Two rubber-treaded wheels throw tennis balls at up to 7,500 rpm, and each needs a hub to join it to its motor. From the wheel's mounting face as datum, the wheel has a 3.5 mm web with a 16 mm reamed bore and four 4.5 mm holes on a 31 mm circle. The motor's shaft comes from the other side: it steps from 12 to 10 mm at 22 mm behind the face and ends 3 mm beyond it. It has a flat 4.5 mm from its axis and an M5 thread in its end, whose screw carries a washer 15 mm across and 2 mm thick. A shot loads the wheel with 440 N radially; the motor's peak torque is 0.15 N m. The wheel must come off without disturbing the motor, and run true. Yearly need: 6,000.

Running true at 7,500 rpm decides the process. The hub is turned from 6061-T6 bar, with spigot, wheel face and bore cut in one chucking.

The spigot is 15.98 mm in the wheel's 16 mm bore, so it centres the wheel and the screws only clamp. It is 4 mm long and ends 1 mm past the shaft. A washer under the shaft's end screw therefore presses the hub, not the shaft, and clamps it against the shoulder.

In a plain corner between spigot and wheel face, a turning tool leaves a radius of 0.2 to 0.4 mm, which would hold the edge of the wheel's bore up to 0.3 mm off the face and let the wheel sit askew. The spigot therefore has a relief groove at its root, 1 mm wide and 0.3 mm deep; 2.5 mm of it is left to centre the web. The grooving tool's corners are 0.2 mm at most, so the radius that they leave stays within the groove's depth.

The motor's torque is small, so one M5 set screw on the flat drives the hub, and the clamped shoulder helps it when a shot slows the wheel. It sits 15 mm behind the face, clear of the flange.

The flange is 42 mm across and 7 mm thick, which gives the four M4 wheel screws 6.5 mm of thread. Behind it the body drops to 22 mm to save weight. With the four screws out, the wheel comes off over the 15 mm washer and the hub stays.

The part in CadQuery (millimetres):

```python
"""Wheel hub. z = 0 is the face that the wheel is screwed to. The shaft's end screw clamps it on the shoulder, and the set screw drives it."""

import cadquery as cq

HUB_FLANGE, HUB_D, HUB_L, HUB_SPIGOT, HUB_PCD, HUB_SET_Z = (42, 7), 22, 22, (16, 4), 31, 15
HUB_PLAY = 0.02
HUB_RELIEF = (1, 0.3)  # width and depth of the groove at the spigot's root; it lets the wheel seat on the face
MOTOR_SHAFT = (10, 4.5)

(flange_d, flange_t), (spigot_d, spigot_l), bore = HUB_FLANGE, HUB_SPIGOT, MOTOR_SHAFT[0] / 2
spigot = (spigot_d - HUB_PLAY) / 2
relief_w, root = HUB_RELIEF[0], spigot - HUB_RELIEF[1]

hub = (
    cq.Workplane("XZ")
    .moveTo(bore, -spigot_l)
    .lineTo(spigot - 0.5, -spigot_l)
    .lineTo(spigot, 0.5 - spigot_l)
    .lineTo(spigot, -relief_w)
    .lineTo(root, -relief_w)
    .lineTo(root, 0)
    .lineTo(flange_d / 2 - 0.5, 0)
    .lineTo(flange_d / 2, 0.5)
    .lineTo(flange_d / 2, flange_t - 0.5)
    .lineTo(flange_d / 2 - 0.5, flange_t)
    .lineTo(HUB_D / 2 + 1, flange_t)
    .tangentArcPoint((HUB_D / 2, flange_t + 1), relative=False)
    .lineTo(HUB_D / 2, HUB_L - 0.5)
    .lineTo(HUB_D / 2 - 0.5, HUB_L)
    .lineTo(bore + 0.3, HUB_L)
    .lineTo(bore, HUB_L - 0.3)
    .close()
    .revolve(360, (0, 0, 0), (0, 1, 0))
)

# wheel screws
hub = (
    hub.copyWorkplane(cq.Workplane("XY", origin=(0, 0, flange_t)))
    .polarArray(HUB_PCD / 2, 45, 360, 4)
    .hole(4)
)

# set screw, from the left into the bore
hub = (
    hub.copyWorkplane(cq.Workplane("YZ", origin=(-HUB_D / 2, 0, HUB_SET_Z)))
    .circle(5 / 2)
    .cutBlind(HUB_D / 2)
)

result = hub
```
